This box joins a small engine's carburettor to its air filter. Measure outward from the carburettor's flange, which is 58 x 28 mm. Two M6 screws, 43 mm apart on a level line, clamp the box through steel sleeves, 8 mm across and 5 mm long, over a 3 mm rubber gasket with a 22 mm opening. A foam filter of 73 x 97 mm, 12 mm thick, and a lid of 76 x 100 mm lie on a plane 28 mm out, the long side upright. The lid's two 4.2 mm tapping screws are 66 mm apart, one above the other, and their seats are 8.5 mm above that plane. Fuel vapour, engine shake and spray; 5,000 a year.

The box must give the filter a flat seat 28 mm out and still be clamped down at the flange. So I sink a duct, 64 x 34 mm, from the seat toward the carburettor. It gathers air from behind the foam and has room for the two screws and their washers.

The duct's floor is 2.5 mm thick. With 5 mm sleeves, that leaves 2.5 mm for the 3 mm gasket: it is squeezed by 0.5 mm, and the screws' load goes through steel, not plastic.

Polypropylene stands fuel vapour and moulds well in an even 2.5 mm wall. The outside is a skirt that widens by 4.5 degrees toward the engine, so it leaves the core easily, and surrounds the flange joint. Two posts, 8.5 mm high, take the lid's screws and locate the foam.

The model, in FreeCAD:

```python
"""Air box."""

import math

import FreeCAD as App
import Part
from FreeCAD import Vector

WALL = 2.5
SLEEVE_D = 8
AIRBOX_SIZE = (84, 111)
AIRBOX_L = 45
DUCT_L = 25.5
FILTER_ROOM = 8.5
CARB_BOLTS = (-21.5, 21.5)
LID_SCREWS = (-33, 33)


def rounded(w, h, r, z):
    x, y = w / 2 - r, h / 2 - r
    corners = [(x, y, 0), (-x, y, 90), (-x, -y, 180), (x, -y, 270)]
    arcs = [
        Part.makeCircle(r, Vector(cx, cy, z), Vector(0, 0, 1), a, a + 90)
        for cx, cy, a in corners
    ]
    edges = []
    for arc, following in zip(arcs, arcs[1:] + arcs[:1]):
        start = arc.valueAt(arc.LastParameter)
        end = following.valueAt(following.FirstParameter)
        edges += [arc, Part.makeLine(start, end)]
    return Part.Wire(edges)


def tapered(w, h, r, z, length, taper):
    """A rounded block from z to z + length that narrows by taper degrees on each side."""
    t = abs(length) * math.tan(math.radians(taper))
    ends = [rounded(w, h, r, z), rounded(w - 2 * t, h - 2 * t, r - t, z + length)]
    return Part.makeLoft(ends, True, True)


def air_box_body(inset):
    """The air box as a solid, smaller by inset; z = 0 is the face that the lid lies on."""
    w, h = AIRBOX_SIZE
    body = tapered(
        w + 7 - 2 * inset, h + 7 - 2 * inset, 22 - inset, -AIRBOX_L, AIRBOX_L - inset, 4.5
    )
    top = max(body.Faces, key=lambda f: f.CenterOfMass.z)
    body = body.makeFillet(3 - inset, top.Edges)
    duct = tapered(
        64 + 2 * inset, 34 + 2 * inset, 14 + inset, 0, WALL - DUCT_L - inset, 2
    )
    return body.cut(duct)


INTAKE_HOLES = [(0, 0, 22), *((x, 0, SLEEVE_D + 0.2) for x in CARB_BOLTS)]

part = air_box_body(0).cut(air_box_body(WALL))

for x, y, d in INTAKE_HOLES:
    part = part.cut(Part.makeCylinder(d / 2, WALL, Vector(x, y, -DUCT_L)))

for y in LID_SCREWS:
    post = Part.makeCone(
        9 / 2,
        9 / 2 - FILTER_ROOM * math.tan(math.radians(1.5)),
        FILTER_ROOM,
        Vector(0, y, 0),
    )
    depth = FILTER_ROOM + WALL
    screw_hole = Part.makeCone(
        3.6 / 2,
        3.6 / 2 - depth * math.tan(math.radians(0.6)),
        depth,
        Vector(0, y, FILTER_ROOM),
        Vector(0, 0, -1),
    )
    part = part.fuse(post).cut(screw_hole)

result = part
Part.show(result)
```
